- Carries the chest of a table-top robot above its foot; one per robot, ten robots a year, used indoors.
- Below: an 18 mm thick base with a 5.5 mm hole on the post's axis.
- Above: a box with a 12 mm floor and the same hole. A collar under the floor and four braces at the foot will be cut to suit the post.
- The shoulder axis is 10.5 mm below the box's underside, and the fingertips hang 389 mm below that axis. They need 150 mm of air over the table.
- The robot's highest point is 120 mm above the box's underside and must stay under 800 mm.
- Load: about 3 kg of box and arms, and 50 N straight down, 109 mm behind the axis.
- A mains cord and a USB cord run down the rear face.

Length comes first. With 560 mm the box's underside is 578 mm over the table, the fingertips hang about 180 mm clear and the top is at 698 mm.

Planed pine, 30 x 30 mm, only needs cutting to length and drilling. The push bends it with 50 N x 0.109 m = 5.5 N m, about 1.3 MPa where a clip hole takes 2 mm off the width. Pine carries that easily.

Each end has a 3.5 mm pilot, 33 mm deep, for a 5 x 45 wood screw. The screw reaches 33 mm into the post through the floor and 27 mm through the base, so one depth serves both.

Two 2 mm pilots in the rear face, 90 and 510 mm up, take the screws of the cord clips. They sit 6 mm off the centre line so that the cords run beside them.

CAD program (build123d, mm):

```python
"""Post."""

from build123d import *

POST, POST_H = 30, 560
FLOOR_T = 12
POST_SCREW = (5, 45, 5.5, 3.5)
TAPPING_SHORT = 9.5
WOOD_PILOT = 2
CORD_CLIP_SCREW = 12
CORD_CLIPS_Z = (90, 510)
LOW = (Align.CENTER, Align.CENTER, Align.MIN)
CORD_CLIP_PILOTS = [(CORD_CLIP_SCREW / 2, POST / 2, z) for z in CORD_CLIPS_Z]
POST_PILOT_DEEP = POST_SCREW[1] - FLOOR_T

with BuildPart() as post:
    Box(POST, POST, POST_H, align=LOW)
    with Locations((0, 0, 0), (0, 0, POST_H)):
        Hole(POST_SCREW[3] / 2, POST_PILOT_DEEP)
    with Locations(*(Location(spot, (90, 0, 0)) for spot in CORD_CLIP_PILOTS)):
        Hole(WOOD_PILOT / 2, TAPPING_SHORT)

result = post.part
```
